- Sheet for the core of a ten-pole magnet rotor, 32 mm long.
- Shaft: knurled seat of 17.02 mm diameter.
- Magnets: two rows of ten, each 16 mm long, with a flat base 8.4 mm wide; 3.2 mm thick in the middle. Outside diameter over the magnets: 36 mm.
- The rear row must stand 3° round from the front row. One kind of sheet should serve both.
- The sheets are to be handled as one pack before they go on the shaft.
- 4.46 N·m at peak, 5,000 rpm at most. The magnets are glued, then wrapped.
- 3,200,000 sheets a year.

The field hardly changes in a core that turns with its magnets, so 0.5 mm M400-50A is fine enough, and it takes fewer sheets. They are stamped, with bore, pin holes and outline cut at one station so that they run true.

Magnets with flat bases call for a ten-sided sheet. Its flats lie 36 / 2 - 3.2 = 14.8 mm from the axis. Ribs 0.8 mm wide at the corners space the magnets and leave about 0.2 mm for glue on each side. Peak torque shears the glue by only 301 N / (20 × 134 mm²) = 0.11 MPa.

Two 3 mm holes on an 11.5 mm radius take spring pins, which make the pack. They lie 1.5° off the middle of a pole. Turn the rear 32 sheets over on the same pins, and their flats move by 3°. The 17 mm bore presses onto the knurl.

The part in FreeCAD (millimetres):

```python
"""Rotor lamination."""

import math
import FreeCAD as App
import Part
from FreeCAD import Vector

SHEET = 0.5
POLES = 10
CORE_FLAT = 14.8
ROW_OFFSET = 3
CORE_RIB_W, CORE_RIB_H = 0.8, 0.7
CORE_BORE = 17
CORE_PIN_D, CORE_PIN_AT = 3, 11.5  # two spring pins make the sheets one pack; their holes lie half the rows' offset off a pole, and the rear row is turned over


def polar(radius, degrees):
    return radius * math.cos(math.radians(degrees)), radius * math.sin(math.radians(degrees))


CORE_PINS = [polar(CORE_PIN_AT, ROW_OFFSET / 2 + a) for a in (0, 180)]

corner = CORE_FLAT / math.cos(math.pi / POLES)
angles = [(180 + 360 * i) / POLES for i in range(POLES)]

points = [Vector(*polar(corner, a), 0) for a in angles]
sheet = Part.Face(Part.makePolygon(points + points[:1]))
lamination = sheet.extrude(Vector(0, 0, SHEET))

rib = Part.makeBox(2 * CORE_RIB_H, CORE_RIB_W, SHEET, Vector(corner - CORE_RIB_H, -CORE_RIB_W / 2, 0))
ribs = [rib.rotated(Vector(0, 0, 0), Vector(0, 0, 1), a) for a in angles]  # ribs that space the magnets
lamination = lamination.multiFuse(ribs).removeSplitter()

rib_edges = [
    e for e in lamination.Edges
    if abs(e.CenterOfMass.z - SHEET / 2) < 1e-4
    and math.hypot(e.CenterOfMass.x, e.CenterOfMass.y) > corner + CORE_RIB_H / 2
]
lamination = lamination.makeFillet(0.25, rib_edges)

lamination = lamination.cut(Part.makeCylinder(CORE_BORE / 2, SHEET))
for x, y in CORE_PINS:
    lamination = lamination.cut(Part.makeCylinder(CORE_PIN_D / 2, SHEET, Vector(x, y, 0)))

result = lamination
Part.show(result)
```
